Three cables climb the back of a delivery robot behind a compartment that must slide out forward, so none may be fixed to it. Two are tied at z 392, at x −25 and 25, and the one at x 88 at z 333, and all are next held at about z 633; this part supports them between. Datum: robot centre at the floor, x across.

- At this part the cables run upright at x −36, 40 and 88, and are 5.2, 6 and 3.6 thick.
- It mounts on an upright steel flange with its rear face at y 209 and top edge at z 401. M3 threads at x ±57, z 391.
- The compartment's back is at y 197. A dome on it, 73 across at x 0, z 430, reaches y 207. A lamp lead leaves at x 0, z 519.
- One cable at a time may be tugged rearward with 5 N.
- 3,000 a year, dry.

Halfway between z 392 and 633 is 512, so I put the new tie points at 515. The free lengths are then about 120, but 180 below the tie at x 88.

The job needs only a flat frame: a bar 165 × 20 on two legs 16 wide, laser cut from 2 mm aluminium with no bends. The legs stand over the two M3 threads and pass either side of the dome. The bar runs on past the right leg to reach the cable at x 88.

That end is the weak one. A 5 N tug there puts 5 × 145 / 114 = 6.4 N on the right leg, 124 above its screw. At the screw hole 12.6 × 2 of metal is left, and the stress is about 94 MPa, under the alloy's yield of some 160.

Each cable gets a pair of upright slots, 8 × 3.2. A tie threads through both and round the 4.8 bridge between them. The lamp lead passes through the 12 mm between rail and compartment.

The model, in OpenSCAD:

```openscad
// Cable rail. Stands on the rear flange of the shelf under the compartment and
// carries the cables up the back, so that none is fixed to the compartment.

$fn = 96;

DEPTH = 490;
HY = DEPTH / 2;
WALL = 3;
SIDES = [-1, 1];
DOOR_STEP = 15;
NOSE_Y = -HY + 2 * DOOR_STEP;
BAY_DEPTH = 409;
LOWER_BAY_FLOOR = 312;
BACK_Y = NOSE_Y + BAY_DEPTH;
SHEET = 2;
CLEAR_M3 = 3.4;
DOOR_BOARD = [124, 70];
DOOR_BOARD_Z = 52;  // its middle above the shelf
SHELF_Z = LOWER_BAY_FLOOR - WALL;
FLANGE_Y = BACK_Y + WALL + 10;  // front face of the rear flanges
FLANGE_OUT = FLANGE_Y + SHEET;
TRUNK_X = 88;

// the upper pair of the door board's holes
x = DOOR_BOARD[0] / 2 - 5;
z = SHELF_Z + DOOR_BOARD_Z + DOOR_BOARD[1] / 2 - 5;
CABLE_RAIL_SCREWS = [for (s = SIDES) [s * x, z]];

RAIL_TIE_Z = 515;
RAIL_TIES = [-36, 40, TRUNK_X];  // motors, trunk, network
top = RAIL_TIE_Z + 10;

module rect(u0, u1, v0, v1, r) {
    hull()
        for (u = [u0 + r, u1 - r], v = [v0 + r, v1 - r])
            translate([u, v]) circle(r);
}

module upright_slot(length, width) {
    hull()
        for (s = SIDES)
            translate([0, s * (length - width) / 2]) circle(d = width);
}

module tie_bridge() {
    for (s = SIDES)
        translate([s * 4, 0]) upright_slot(8, 3.2);
}

module rail_profile() {
    difference() {
        union() {
            rect(-x - 8, TRUNK_X + 12, top - 20, top, 3);
            for (s = SIDES)
                rect(s * x - 8, s * x + 8, z - 12, top, 3);
        }
        for (p = CABLE_RAIL_SCREWS)
            translate(p) circle(d = CLEAR_M3);
        for (u = RAIL_TIES)
            translate([u, RAIL_TIE_Z]) tie_bridge();
    }
}

translate([0, FLANGE_OUT + SHEET, 0])
    rotate([90, 0, 0])
        linear_extrude(height = SHEET)
            rail_profile();
```
